One water line cools a diffusion pump's barrel, then its side pipe. Heights are from the barrel's lower end; angles run anticlockwise from the side pipe, seen from above.

- Barrel: 120.65 mm outside. Vapour condenses between 160 and 194 mm; the wall must be cool up to about 250 mm and uncooled below 125 mm.
- A 12 mm boss stands on the barrel at 72°, height 187.5 mm.
- Side pipe: 33.7 mm outside, level at 98 mm, bending up at 60 mm radius to a riser 138 mm from the barrel axis.
- Inlet socket: on the barrel at 90°, height 246.3 mm. Outlet socket: on the riser at -85°, height 156 mm. Each has an 8.1 mm side hole, centred 6 mm off the wall; the inlet's faces anticlockwise round the barrel, the outlet's faces back towards the barrel.
- Water: 1 L/min, 20 °C, up to 4 bar; heat 550 W.
- 200 a year.

A single length avoids joints between the two sockets. I choose annealed 304 tube, 7.94 x 1.2 mm: it suits the 8.1 mm holes, resists the water, and is soft enough to dress down onto the walls by hand before brazing. The 5.54 mm bore carries 1 L/min at 0.69 m/s, and 4 bar stresses the wall by only 0.9 MPa.

From the inlet it makes 4.5 turns down the barrel at 25.4 mm pitch, from 246.3 to 132 mm. That covers the condensing zone and leaves the boiler end hot. The turns are 17.5 mm apart face to face, so the 12 mm boss fits between two of them.

The tube then crosses to the side pipe, winds about 1.7 turns round its bend, and ends in the outlet socket. These turns are bent loose so that the pipe can be threaded through, then closed onto it. The tightest bends, near the sockets, have a 16 mm radius, two tube diameters.

The part in CadQuery (millimetres):

```python
"""Cooling tube."""

from math import cos, radians, sin, tan
import cadquery as cq

BARREL_D = 120.65
BARREL_R = BARREL_D / 2
PIPE_D = 33.7
PIPE_BEND = 60
ARM_Z = 98
RISER_X = 138
TUBE_D, TUBE_WALL, BRAZE_GAP = 7.938, 1.2, 0.05  # annealed 5/16 inch tube
COIL_R = BARREL_R + TUBE_D / 2 + BRAZE_GAP
COIL_PITCH, COIL_TURNS, COIL_END_Z, COIL_END_ANGLE = 25.4, 4.5, 132, -40
COIL_TOP = COIL_END_Z + COIL_TURNS * COIL_PITCH
TUBE_BEND, CROSSING_BEND, CROSSING_LEG, LANDING_LEG, OUTLET_LEG = 16, 30, 38.5, 8, 33
WRAP_R, WRAP_START, WRAP_STEP = (PIPE_D + TUBE_D) / 2 + 2 * BRAZE_GAP, 109, 60
WRAP = (72, 65, 61, 58, 54, 49, 43, 38, 35, 32, 27)
INLET_ANGLE = 90  # water inlet, 50 degrees before the coil's top end
OUTLET_ANGLE, OUTLET_Z = -85, 156
SIDE_HOLE_Z = 6
TUBE_STOP = 2


def radial(radius, angle, z, x=0):
    """A plane on an upright cylinder: z outward, x round it, y up."""
    c, s = cos(radians(angle)), sin(radians(angle))
    return cq.Plane(origin=(x + radius * c, radius * s, z), xDir=(-s, c, 0), normal=(c, s, 0))


WATER_IN = radial(BARREL_R, INLET_ANGLE, COIL_TOP)
WATER_OUT = radial(PIPE_D / 2, OUTLET_ANGLE, OUTLET_Z, RISER_X)


def cooling_route():
    """Corners of the cooling tube from the inlet to the coil, where it leaves the coil, and at the outlet."""
    start_angle = COIL_END_ANGLE - 360 * COIL_TURNS
    start, end = radial(COIL_R, start_angle, COIL_TOP), radial(COIL_R, COIL_END_ANGLE, COIL_END_Z)
    lead = radians(start_angle - INLET_ANGLE)
    inlet_leg = (COIL_R - (BARREL_R + SIDE_HOLE_Z) * cos(lead)) / sin(lead)
    head = [WATER_IN.toWorldCoords((x, 0, SIDE_HOLE_Z)) for x in (TUBE_STOP, inlet_leg)] + [start.origin]
    outlet = [WATER_OUT.toWorldCoords((-x, 0, SIDE_HOLE_Z)) for x in (OUTLET_LEG, TUBE_STOP)]
    return head, [end.origin, end.origin + end.xDir * CROSSING_LEG], outlet


def bent_line(points, radius):
    """Edges of a polyline in space with its corners rounded."""
    edges, start = [], points[0]
    for before, corner, after in zip(points, points[1:], points[2:]):
        into, away = (corner - before).normalized(), (after - corner).normalized()
        trim = radius * tan(into.getAngle(away) / 2)
        bend_start, bend_end = corner - into * trim, corner + away * trim
        edges.append(cq.Edge.makeLine(start, bend_start))
        edges.append(cq.Edge.makeTangentArc(bend_start, into, bend_end))
        start = bend_end
    return edges + [cq.Edge.makeLine(start, points[-1])]


def wrap_line():
    """The cooling tube's centre line from the outlet, round the foreline, back to the coil."""
    _, crossing, outlet = cooling_route()
    bend_centre = cq.Vector(RISER_X - PIPE_BEND, 0, ARM_Z + PIPE_BEND)
    points = []
    for k, rise in enumerate(WRAP):
        turn = radians(WRAP_START + k * WRAP_STEP)
        reach = PIPE_BEND - WRAP_R * sin(turn)
        points.append(bend_centre + cq.Vector(reach * sin(radians(rise)), -WRAP_R * cos(turn), -reach * cos(radians(rise))))
    edges = bent_line([*outlet[::-1], points[0]], TUBE_BEND)
    heading = (points[0] - outlet[0]).normalized()
    for start, end in zip(points, points[1:]):
        arc = cq.Edge.makeTangentArc(start, heading, end)
        heading = arc.tangentAt(1)
        edges.append(arc)
    return edges + bent_line([points[-1], points[-1] + heading * LANDING_LEG, *crossing[::-1]], CROSSING_BEND)


tail = wrap_line()

head = cooling_route()[0]
coil = cq.Wire.makeHelix(
    COIL_PITCH, COIL_TOP - COIL_END_Z, COIL_R, center=cq.Vector(0, 0, COIL_END_Z), lefthand=True
).rotate(cq.Vector(0, 0, 0), cq.Vector(0, 0, 1), COIL_END_ANGLE)
path = cq.Wire.assembleEdges(bent_line(head, TUBE_BEND) + coil.Edges() + tail[::-1])

result = (
    cq.Workplane(cq.Plane(origin=head[0], normal=WATER_IN.xDir))
    .circle(TUBE_D / 2)
    .circle(TUBE_D / 2 - TUBE_WALL)
    .sweep(path, isFrenet=True, transition="transformed")
)
```
